Three hand valves on a gas torch each need a stem that meters the gas and shuts it off; that makes 900 stems a year.

Heights run outward from the edge of the valve's seat, a 2.5 mm hole in brass.

- Shut at height 0, fully open after 2 mm of lift, with fine control between.
- The brass gland has an M6 x 0.75 thread from 8.5 to 15, then a 5 mm bore to 24.
- PTFE packing, 5 mm bore, sits from 24 to 27; its nut ends at 28.5.
- A plastic knob has a 4.45 mm hole from 29.5 to 36. It must not slip, and must come off for a change of packing.
- The stem must not unscrew out of the gland under pressure.
- Oxygen at 7 bar is the worst case.
- Hirers will overtighten it.

Overtightening decides the material. Stainless 420, supplied quenched and tempered, is harder than the brass seat, so the point keeps its shape. It also resists rust and runs well in a brass thread. The stem is turned complete from bar.

The point is a 60° cone that meets the 2.5 mm edge on a narrow line. It enters the hole by 1.3 mm, so 2 mm of lift withdraws it fully. At 0.75 mm pitch that takes 2.7 turns.

The M6 thread runs from 6 to 13. Above it the stem drops to 4.94 mm for bore and packing. After about 2.2 mm of lift this shoulder meets the end of the gland's thread, so the needle cannot be screwed out. Oxygen pushes on the stem with 0.7 x 19 = 13 N, which the thread holds.

The knob's seat is 4.5 mm and knurled, to bite into the plastic. An M3 thread at the end takes a nut that keeps the knob on, yet lets it be removed.

CAD program (FreeCAD, mm):

```python
"""Needle."""

import FreeCAD as App
import Part
from FreeCAD import Vector

SEAT_D = 2.5
NEEDLE_LAND_D = 5
KNOB_SEAT = 29.5
KNOB_FACE = 36
STEM_D = 4.5
STEM_CHAMFER = 0.35

NEEDLE_THREAD = (6, 13)
STEM_END = KNOB_FACE + 3.5
NEEDLE_TIP = -1.3  # a 60 degree cone that shuts on the seat at z = 0

# Half section as (diameter, z), from the tip upward
NEEDLE = [
    (0, NEEDLE_TIP),
    (SEAT_D - 1.5, NEEDLE_TIP),
    (SEAT_D + 1.5, -NEEDLE_TIP),
    (4, NEEDLE_THREAD[0]),
    (5, NEEDLE_THREAD[0]),
    (6, NEEDLE_THREAD[0] + 0.5),
    (6, NEEDLE_THREAD[1] - 0.5),
    (NEEDLE_LAND_D - 0.06, NEEDLE_THREAD[1]),
    (NEEDLE_LAND_D - 0.06, KNOB_SEAT),
    (STEM_D, KNOB_SEAT),
    (STEM_D, KNOB_FACE - 1 - STEM_CHAMFER),
    (STEM_D - 2 * STEM_CHAMFER, KNOB_FACE - 1),
    (2.3, KNOB_FACE - 1),
    (2.3, KNOB_FACE),
    (3, KNOB_FACE),
    (3, STEM_END - 0.35),
    (2.3, STEM_END),
    (0, STEM_END),
]

points = [Vector(d / 2, 0, z) for d, z in NEEDLE]
profile = Part.Face(Part.makePolygon(points + points[:1]))
needle = profile.revolve(Vector(0, 0, 0), Vector(0, 0, 1), 360)

result = needle
Part.show(result)
```
